- Job: carry a motorised cat ball by its two axle stubs, and drag a tail behind it.
- Datum: ball centre, x along the axle. The ball is 54 mm across; its flat ends stand at x = ±21.5.
- Stub at +x: 9.4 mm across, flatted to 4.4; neck 7.2 mm from x = 22.4 to 26.15; end at 28.6. It does not lock against turning.
- Stub at -x: 11.6 mm across, flatted to 5.6; neck 8.8 mm from 24.25 to 25.95; end at 27.4.
- A locking ring enters along the axle at -x: sleeve 11.7 mm, flange 15 mm seated at 32.6, latch 4 mm wide above the axle, catching at 24.3. It grips the stub's flats, and a tongue 6 mm wide below the axle keys it in the stub's slot against turning.
- Tail plug, opposite the open side: spigot 9.7 mm, barbs 10.6 mm across, catching 9.15 mm from its shoulder.
- A charging plug, 12.35 x 6.5 mm, enters along x at the -x end, 11.5 mm below the axle when the tail is level.
- Loads: 30 N tail pull, 35 mN m, 0.8 m falls. The light should show through.
- 300,000 a year.

The frame must let the ball in and out, yet hold it when the tail is pulled. I mould it in clear polycarbonate, which takes falls and lets the light through.

A band 16 mm wide and 2.5 mm thick in the middle runs round the back at 32 mm radius. A 1.5 mm web in its middle plane stiffens it and stays 1.1 mm off the ball. The parting lies in that plane, and one slide forms each bore.

Slots of 4.6 and 6.2 mm under the hubs admit the flatted stubs. After a quarter turn the heads sit behind lips 3.4 and 1.4 mm thick, and tie the arms together. A straight pull on the tail draws the arms inward, and the shoulders behind the stubs' necks prop them. The locking ring's bore is 11.9 mm, with a notch for its latch and a 0.9 mm nail notch under its flange.

The tail socket has a 9.8 mm bore, 9 mm long, ending on a flat inside the band, so the barbs catch at any turn. A flat 7.3 mm below the axle lets the charging plug pass.

The model, in FreeCAD:

```python
"""Frame."""

import math
import FreeCAD as App
import Part
from FreeCAD import Vector

DRAFT = 0.5
TAPER = math.tan(math.radians(DRAFT))
WALL = 1.2
LEAD_IN = 0.3
RUNNING_GAP = 0.1  # on the radius of a moulded journal
CATCH_PLAY = 0.15  # behind a barb or a head
BARREL_R = 27
BARREL_END = 21.5
BARREL_END_R = 17.5
CROWN_R = (BARREL_END**2 + (BARREL_R - BARREL_END_R) ** 2) / (2 * (BARREL_R - BARREL_END_R))
PORT_Y = -11.5
PORT_ROOM_W, PORT_ROOM_H = 13, 8.4  # free in the frame for a USB Type-C plug, whose body is 12.35 x 6.5 at most
END_STUB_R, END_STUB_FLAT, END_STUB_NECK_R, END_STUB_END = 4.7, 2.2, 3.6, 28.6  # the stub at +x
STUB_FLATS, STUB_NECK_R, STUB_END = (2.6, 3), 4.4, 27.4  # the stub at -x; its flats lie 2.6 below and 3 above the axle, so that the locking ring goes in only with the charging port below
HUB_LIP, RING_HUB_LIP, HEAD_ROOM = 26, 25.8, 0.3
FRAME_R, BAND_BORE_R, BAND_HALF, BAND_CROWN, BAND_EDGE_R = 32, 29.5, 8, 0.9, 0.6
ARM_ANGLE, TIP_R, TIP_ANGLE, TIP_CORNER_R = 10, 12, 72, 5
WEB_T, TREAD_GAP = 1.5, 1.1
JAW_X = BARREL_END + TREAD_GAP  # where the frame's inner edges stand
HUB_R = 5.9
RING_HUB_R, RING_HUB_IN, RING_HUB_OUT, RING_HUB_BORE_R = 8.2, 24.4, 32.6, 5.95
NAIL_NOTCH_R, NAIL_NOTCH_DEPTH = 8, 0.9
TAIL_SOCKET_R, TAIL_SOCKET_TIP_R, TAIL_SOCKET_BLEND_R, TAIL_SOCKET_END, TAIL_BORE_R = 7.25, 6.85, 7.7, 38.5, 4.9
BUCKLE_R = 7.5
LATCH_W = 4
PLUG_R = 6.2
BARB_H = 0.55

ORIGIN, X_AXIS, Y_AXIS, Z_AXIS = Vector(0, 0, 0), Vector(1, 0, 0), Vector(0, 1, 0), Vector(0, 0, 1)
XY = App.Placement()
XZ = App.Placement(ORIGIN, App.Rotation(X_AXIS, 90))
YZ = App.Placement(ORIGIN, App.Rotation(Vector(1, 1, 1), 120))
BELOW_AXLE = App.Placement(ORIGIN, App.Rotation(X_AXIS, -90))  # x along the axle, y downward: keeps the seams of turned faces in the slots


def barrel_r(z, depth=0):
    """Radius of the ball at the distance z from its middle, along the axle; depth is measured inward from its outside."""
    return math.sqrt((CROWN_R - depth) ** 2 - z**2) - (CROWN_R - BARREL_R)


def polar(r, angle):
    return (r * math.cos(math.radians(angle)), r * math.sin(math.radians(angle)))


def profile(*points, plane=XZ):
    """A closed outline. A third number is the radius of the arc that leads to that point, positive if it turns clockwise."""
    edges = []
    for a, b in zip(points, points[1:] + points[:1]):
        start = plane.multVec(Vector(a[0], a[1], 0))
        end = plane.multVec(Vector(b[0], b[1], 0))
        if len(b) > 2:
            dx, dy, r = b[0] - a[0], b[1] - a[1], abs(b[2])
            chord = math.hypot(dx, dy)
            sagitta = r - math.sqrt((r - chord / 2) * (r + chord / 2))
            bulge = math.copysign(sagitta / chord, b[2])
            middle = Vector((a[0] + b[0]) / 2 - dy * bulge, (a[1] + b[1]) / 2 + dx * bulge, 0)
            edges.append(Part.Arc(start, plane.multVec(middle), end).toShape())
        else:
            edges.append(Part.LineSegment(start, end).toShape())
    return Part.Face(Part.Wire(edges))


def extrude_both(face, way):
    """Extrude a face by the vector way and as far to the other side."""
    return face.translated(way * -1).extrude(way * 2)


def band_section(angle):
    """The frame's band across its length, at an angle about Z, with r from the ball's centre: crowned outside, drafted inside."""
    crown_r = (BAND_HALF**2 + BAND_CROWN**2) / (2 * BAND_CROWN)
    crown_x = FRAME_R - crown_r
    slope = math.atan(2 * TAPER)
    # Centres of the rounded edges, and where these meet the crown and the bore
    edge_z = BAND_HALF - BAND_EDGE_R
    outer = crown_x + math.sqrt((crown_r - BAND_EDGE_R) ** 2 - edge_z**2)
    inner = BAND_BORE_R + edge_z * 2 * TAPER + BAND_EDGE_R / math.cos(slope)
    scale = crown_r / (crown_r - BAND_EDGE_R)
    crown_end, crown_z = crown_x + (outer - crown_x) * scale, edge_z * scale
    bore_end, bore_z = inner - BAND_EDGE_R * math.cos(slope), edge_z + BAND_EDGE_R * math.sin(slope)
    return profile(
        (BAND_BORE_R, 0), (bore_end, -bore_z), (inner, -BAND_HALF, -BAND_EDGE_R), (outer, -BAND_HALF), (crown_end, -crown_z, -BAND_EDGE_R),
        (crown_end, crown_z, -crown_r), (outer, BAND_HALF, -BAND_EDGE_R), (inner, BAND_HALF), (bore_end, bore_z, -BAND_EDGE_R),
        plane=App.Placement(ORIGIN, App.Rotation(Z_AXIS, angle)) * XZ)


def hub_slot(half, x0, x1):
    """A slot under a hub, from the axle downward, between x0 and x1."""
    deep = BAND_HALF + 1
    wires = []
    for z, grow in ((0, 0), (-deep, deep * TAPER)):
        left, right, side = min(x0, x1) - grow, max(x0, x1) + grow, half + grow
        wires.append(Part.makePolygon([
            Vector(left, -side, z), Vector(right, -side, z), Vector(right, side, z), Vector(left, side, z), Vector(left, -side, z)]))
    return Part.makeLoft(wires, True, True)


def head_room():
    """The room behind the plain hub's lip in which the stub's head turns; it is open below."""
    r, end = END_STUB_R + CATCH_PLAY, END_STUB_END + HEAD_ROOM
    room = profile((-r, 0), (r, 0, r), plane=YZ).translated(Vector(HUB_LIP, 0, 0)).extrude(Vector(end - HUB_LIP, 0, 0))
    drafted = profile((HUB_LIP, 0), (end, 0), (end - 2 * r * TAPER, 2 * r), (HUB_LIP + 2 * r * TAPER, 2 * r))
    room = room.common(extrude_both(drafted, Vector(0, 2 * r, 0)))
    return room.fuse(hub_slot(r, HUB_LIP, end)).removeSplitter()


def axle_bores():
    """What lies along the axle in both hubs: the locking ring's bore, a notch for its latch, the nail notch and the bores of the two lips."""
    lip_r, end_lip_r, deep_r = STUB_NECK_R + RUNNING_GAP, END_STUB_NECK_R + RUNNING_GAP, RING_HUB_BORE_R - 0.06
    bores = profile(
        (-RING_HUB_OUT, 0), (-RING_HUB_OUT, RING_HUB_BORE_R + 0.5), (0.5 - RING_HUB_OUT, RING_HUB_BORE_R), (-RING_HUB_LIP, deep_r), (-RING_HUB_LIP, lip_r),
        (BARREL_END, end_lip_r + 0.04), (HUB_LIP + 0.1, end_lip_r), (HUB_LIP + 0.1, 0), plane=BELOW_AXLE).revolve(ORIGIN, X_AXIS, 360)
    half = (LATCH_W + 0.6) / 2
    inset = (RING_HUB_LIP - JAW_X) * TAPER
    latch = profile((-RING_HUB_LIP, 0), (-RING_HUB_LIP, deep_r), (-JAW_X, deep_r - inset), (-JAW_X, 0), plane=BELOW_AXLE).revolve(ORIGIN, X_AXIS, 360)
    latch = latch.common(profile(
        (-RING_HUB_LIP, -half), (-JAW_X, inset - half), (-JAW_X, half - inset), (-RING_HUB_LIP, half), plane=XY).extrude(Vector(0, 0, RING_HUB_R)))
    height = 2 * RING_HUB_R + 1
    nail_notch = Part.makeCylinder(NAIL_NOTCH_R, height, Vector(NAIL_NOTCH_DEPTH - NAIL_NOTCH_R - RING_HUB_OUT, 0, height / 2), Vector(0, 0, -1))
    return bores.fuse(latch).fuse(nail_notch)


def tail_bore():
    """Half section of the socket's bore, about Y."""
    inside = BARREL_R + 1
    return profile((0, -inside), (TAIL_BORE_R - 0.1, -inside), (TAIL_BORE_R, 0.5 - TAIL_SOCKET_END), (TAIL_BORE_R + 0.5, -TAIL_SOCKET_END), (0, -TAIL_SOCKET_END), plane=XY)


lean, high = BAND_HALF * 2 * TAPER, BAND_HALF + 1
tip_centre, mid_r = polar(FRAME_R - TIP_R, ARM_ANGLE), (FRAME_R + BAND_BORE_R) / 2
tip_mid_r = mid_r - (FRAME_R - TIP_R)

# Band: an arc round the back, and a tip that curls in at each end
frame = band_section(180 - ARM_ANGLE).revolve(ORIGIN, Z_AXIS, 180 + 2 * ARM_ANGLE)
tip = band_section(ARM_ANGLE).revolve(Vector(tip_centre[0], tip_centre[1], 0), Z_AXIS, TIP_ANGLE)
corner = (JAW_X + lean / 2, BAND_HALF - TIP_CORNER_R + 0.2)
tip = tip.cut(extrude_both(
    profile((JAW_X, 0), corner, (corner[0] + TIP_CORNER_R, BAND_HALF + 0.2, TIP_CORNER_R), (0, high), (0, -high),
            (corner[0] + TIP_CORNER_R, -BAND_HALF - 0.2), (corner[0], -corner[1], TIP_CORNER_R)), Vector(0, FRAME_R, 0)))
frame = frame.fuse(tip).fuse(tip.mirror(ORIGIN, X_AXIS))

# Hubs, their inner faces drafted from the middle plane
ring_hub = profile(
    (-RING_HUB_OUT, 0), (-RING_HUB_OUT, BUCKLE_R + 0.1), (WALL - RING_HUB_OUT, RING_HUB_R), (-JAW_X, RING_HUB_R), (-JAW_X, 0),
    plane=BELOW_AXLE).revolve(ORIGIN, X_AXIS, 360)
plain_hub = Part.makeCylinder(HUB_R, BAND_BORE_R + 0.5 - BARREL_END, Vector(BARREL_END, 0, 0), X_AXIS)
between = extrude_both(
    profile((JAW_X, 0), (JAW_X + lean, high), (-RING_HUB_IN - lean / 2, high), (-RING_HUB_IN, 0), (-RING_HUB_IN - lean / 2, -high), (JAW_X + lean, -high)),
    Vector(0, high, 0))
frame = frame.fuse(ring_hub.cut(between)).fuse(plain_hub.cut(between))

# Gusset on the plain hub
gusset = profile((JAW_X + 0.6, HUB_R - 0.5), (BAND_BORE_R + 0.5, HUB_R - 0.5), (BAND_BORE_R + 0.5, BAND_HALF - 0.6), (BAND_BORE_R - 1, BAND_HALF - 0.6), (JAW_X + 0.6, HUB_R + 0.3))
frame = frame.fuse(extrude_both(gusset, Vector(0, WEB_T / 2, 0)))

# Web in the middle plane, clear of the ball, the stub at -x and the plug's barbs
(arm_x, arm_y), (tip_x, tip_y) = polar(mid_r, ARM_ANGLE), (tip_centre[0], tip_centre[1] + tip_mid_r)
web = extrude_both(
    profile((0, -mid_r, -mid_r), (arm_x, arm_y, -mid_r), (tip_x, tip_y, -tip_mid_r), (-tip_x, tip_y), (-arm_x, arm_y, -tip_mid_r), plane=XY),
    Vector(0, 0, WEB_T / 2))
edge_x = JAW_X + 0.05
edge_y = -barrel_r(edge_x, -TREAD_GAP)
web = web.cut(extrude_both(
    profile((edge_x, FRAME_R), (-edge_x, FRAME_R), (-edge_x, edge_y), (edge_x, edge_y, -CROWN_R - TREAD_GAP), plane=XY),
    Vector(0, 0, WEB_T)))
stub_half = RING_HUB_BORE_R + 0.9
web = web.cut(Part.makeBox(4, 2 * stub_half, 2 * WEB_T, Vector(-RING_HUB_IN - 0.05, -stub_half, -WEB_T)))
web = web.cut(Part.makeBox(2 * PLUG_R, 6, 2 * WEB_T, Vector(-PLUG_R, -BAND_BORE_R - 3, -WEB_T)))
frame = frame.fuse(web)

# Tail socket, tapered and blended into the band
blend_y = BAND_CROWN - FRAME_R
socket = profile(
    (0, -BAND_BORE_R - 0.8), (TAIL_SOCKET_BLEND_R, -BAND_BORE_R - 0.8), (TAIL_SOCKET_BLEND_R, blend_y), (TAIL_SOCKET_R, blend_y - 1.2, -2),
    (TAIL_SOCKET_TIP_R, 0.6 - TAIL_SOCKET_END), (TAIL_SOCKET_TIP_R - 0.6, -TAIL_SOCKET_END, 0.6), (0, -TAIL_SOCKET_END), plane=XY)
frame = frame.fuse(socket.revolve(ORIGIN, Y_AXIS, 360)).removeSplitter()
frame = frame.cut(tail_bore().revolve(ORIGIN, Y_AXIS, 360))
frame = frame.cut(axle_bores())

# Slots for the two stubs, and a flat that lets the charging plug pass
frame = frame.cut(head_room())
frame = frame.cut(hub_slot(END_STUB_FLAT + RUNNING_GAP, BARREL_END, HUB_LIP + 1))
frame = frame.cut(hub_slot(max(STUB_FLATS) + RUNNING_GAP, -JAW_X, -STUB_END - HEAD_ROOM))
half, level = PORT_ROOM_W / 2, PORT_Y + PORT_ROOM_H / 2
frame = frame.cut(profile((-half, level), (half, level), (half + 4, -high), (-half - 4, -high), plane=YZ).extrude(Vector(-RING_HUB_OUT, 0, 0)))

# A flat inside the band, on which the plug's barbs catch at any turn
flat = profile((-BAND_BORE_R, 0), (-BAND_BORE_R - high * 2 * TAPER, high), (-BARREL_R, high), (-BARREL_R, -high), (-BAND_BORE_R - high * 2 * TAPER, -high), plane=YZ)
frame = frame.cut(extrude_both(flat, Vector(TAIL_BORE_R + BARB_H + LEAD_IN, 0, 0)))

result = frame.removeSplitter()
Part.show(result)
```
